- 2,450,000 a year, for a construction toy that children build and take apart by hand.
- Joins two beams face to face. Each beam is 7.8 mm thick, and the faces lie 0.2 mm apart.
- Each beam has a 4.9 mm hole with a counterbore 6.2 mm wide and 0.8 mm deep at both ends. The two holes share one axis.
- Nothing may stand out beyond the beams' outer faces, as another beam may lie there.
- Push-in force 25 N at most; the joint must hold 4.1 N of pull, the weight of the whole toy, without rattling.
- A 3.2 mm soft trim tube should push into the end.
- Indoors, dry.

The pin must snap, hold and let go, so each end is split into two legs that close as it enters. PA6 takes that bending again and again.

A 6 mm collar, 1.6 mm thick, sits in the two facing counterbores and sets the depth. The lips stand about 0.2 mm over the hole's radius and catch on the floors of the outer counterbores. They are ramped both ways, so the pin can be pulled out. Overall length is 15.8 mm, which ends flush with the beams.

The shank is 4.84 mm and slides freely. Only a band near each lip is 4.96 mm, which takes up the rattle. The 1.4 mm slot ends 1.5 mm from the collar's middle, so the legs are long. A 3.2 mm bore thins them and takes the tube.

It is injection moulded: the mould halves form the slots, two slides the bore. I expect about 15 N in and 20 N out; both are to be tested.

CAD program (OpenSCAD, mm):

```openscad
// Pin. The collar is at the origin; a long pin has two modules toward +x.

$fn = 96;

U = 8;  // hole pitch
HOLE = 4.9;
CBORE_DEEP = 0.8;
// a tight and a sliding fit; the kit's moulds are tuned to 0.02
GRIP = 0.06;
PLAY = 0.06;
PIN = HOLE - PLAY;
PLUG = HOLE + GRIP;
PIN_BORE = 3.2;
PIN_COLLAR = 6;
PIN_BARBS = [0.2, 0.45];  // lips of the first and the second module, over the hole; a pin goes in with about 15 N and comes out with about 20
// the slot, and how far from the collar's middle it ends
PIN_SLOT = 1.4;
PIN_ROOT = 1.5;

cells = 1;
spring = 0;
eps = 0.01;

// A slot along y, centred, with round ends.
module slot(length, width) {
    hull()
        for (side = [-1, 1])
            translate([0, side * (length - width) / 2])
                circle(d = width);
}

// One side of a pin, from z = 0 up: two legs that rub in the hole, with a snap lip at the end of every module, ramped both ways. With spring, they are pressed further in, but only near their tips.
module pin_shank(cells, spring = 0) {
    r = PIN / 2;
    band = PLUG / 2 + spring;
    end = cells * U - 0.1;
    rubs = spring > 0 ? 0.4 : 1.8;

    difference() {
        for (k = [0 : cells - 1]) {
            lip = HOLE / 2 + PIN_BARBS[k] + spring;
            catch = (k + 1) * U - 0.1 - CBORE_DEEP;
            top = min((k + 1) * U, end);

            intersection() {
                rotate_extrude()
                    polygon([
                        [0, k * U],
                        [r, k * U],
                        [r, catch - rubs - 0.6],
                        [band, catch - rubs],
                        [band, catch],
                        [lip + 0.02, catch + 0.25],
                        [lip + 0.02, catch + 0.3],
                        [r - (top == end ? 0.1 : 0), top],
                        [0, top]
                    ]);
                // the lip runs out toward the slot, so that it passes the hole when the legs close
                linear_extrude(end + eps)
                    slot(2 * lip, HOLE - 0.02);
            }
        }
        rotate([90, 0, 90])
            linear_extrude(2 * PIN_COLLAR, center = true)
                translate([0, end])
                    slot(2 * (end - PIN_ROOT), PIN_SLOT);
    }
}

difference() {
    union() {
        rotate([0, -90, 0])
            pin_shank(1, spring);
        rotate([0, 90, 0]) {
            pin_shank(cells, spring);
            cylinder(d = PIN_COLLAR, h = 2 * CBORE_DEEP, center = true);
        }
    }
    rotate([0, 90, 0])
        cylinder(d = PIN_BORE, h = 4 * U, center = true);
}
```
